Inside a robot's lift column, an energy chain needs a fixed end. Your part holds that end on an aluminium profile. Datum: the profile's rear face, and the centreline of its vertical 8 mm slot, which takes M4 hammer nuts.

The chain's end piece bears on a plane 18.5 mm to the outside of the centreline, facing inward. Its two M3 threads lie 18 mm behind the face, 14 mm apart in height. A clip for the 10 mm cable needs one M4 screw on the same plane, 67 mm behind the face.

The column's cover is close: flat at 24.5 mm outside the centreline, then from 60 mm behind the face a round corner of 48.5 mm radius, centred 24 mm inside the centreline. Chain and cable pull with up to 10 N in any direction while the lift runs at 80 mm/s. Five a year, indoors.

The chain's plane stands square to the profile's face, so an angle with one bend joins them. I cut it from 2 mm S235, 40 mm high, bend it with a 2 mm inner radius and zinc-plate it.

The foot has two 4.5 mm holes on the slot's centreline, 20 mm apart in height, so the anchor cannot turn about a single screw. The arm reaches 76 mm back. Its inner face is the chain's plane, with two 3.4 mm holes for the end piece and an M4 thread for the clip, cut in the sheet because a nut behind it would have little room.

With 2 mm of sheet the outer face lies 20.5 mm from the centreline, 4 mm inside the flat cover. At the arm's end the round corner still leaves about 1.2 mm. The clip holds the cable 13 mm behind its screw, so a side pull of 10 N bends the root with 10 × 80 / (40 × 2² / 6) = 30 MPa, and thicker sheet would gain nothing.

CAD program (CadQuery, mm):

```python
"""Fixed anchor. The fixed angle for k = 0, the riding one for 1.

The fixed angle's origin lies on the profile's rear face, 10 mm inside the slot's centreline, at half the anchor's height;
x points to the outside, z to the rear, and y is vertical.
"""

import cadquery as cq

THREAD_CLEAR = {3: 3.4, 4: 4.5}
UPRIGHT = (80, 40)
UPRIGHT_X = 12
RAIL_Y = 44
DRAG_R, DRAG_HEIGHT, DRAG_X, DRAG_SCREWS = 55, 15, -46, 14  # energy chain, 16 x 10 inside, and its end pieces
ANCHOR_T, ANCHOR_HEIGHT, ANCHOR_CLIP, ANCHOR_SCREWS = 2, 40, 95, 20  # the angles that carry its fixed and its riding end
ANCHOR_START = (34, -16)
ANCHOR_REACH = (104, 57)
NUT_ARM_REAR = -32
SIDES = (1, -1)

ANCHOR_X = (UPRIGHT_X - UPRIGHT[0] / 2, NUT_ARM_REAR)  # the fixed angle stands on the left upright, the riding one on the nut bracket
ANCHOR_FEET = [
    [(RAIL_Y - ANCHOR_START[0], side * ANCHOR_SCREWS / 2) for side in SIDES],
    [(side * ANCHOR_SCREWS / 2 - ANCHOR_START[1], -ANCHOR_HEIGHT / 2 + 5) for side in SIDES],
]
ANCHOR_ENDS = [[(side * DRAG_SCREWS / 2, x - DRAG_X) for side in SIDES] for x in ANCHOR_X]
k = 0

t = ANCHOR_T
inside = DRAG_R + DRAG_HEIGHT / 2 - ANCHOR_START[k]  # inner face of the upright leg
top = ANCHOR_REACH[k] + ANCHOR_X[k]

# Bent strip, inner radius t
angle = (
    cq.Workplane("XZ")
    .moveTo(0, 0)
    .lineTo(inside - t, 0)
    .radiusArc((inside + t, 2 * t), -2 * t)
    .lineTo(inside + t, top)
    .lineTo(inside, top)
    .lineTo(inside, 2 * t)
    .radiusArc((inside - t, t), t)
    .lineTo(0, t)
    .close()
    .extrude(ANCHOR_HEIGHT / 2, both=True)
)

# Screw holes in the foot
angle = angle.cut(
    cq.Workplane("XY").pushPoints(ANCHOR_FEET[k]).circle(THREAD_CLEAR[4] / 2).extrude(t)
)

# Screw holes for the chain's end piece
leg = cq.Workplane("YZ", origin=(inside, 0, 0))
angle = angle.cut(leg.pushPoints(ANCHOR_ENDS[k]).circle(THREAD_CLEAR[3] / 2).extrude(t))

# M4 thread for the clip
if k == 0:
    angle = angle.cut(
        cq.Workplane("YZ", origin=(inside, 0, ANCHOR_CLIP + ANCHOR_X[0])).circle(4 / 2).extrude(t)
    )

result = angle
```
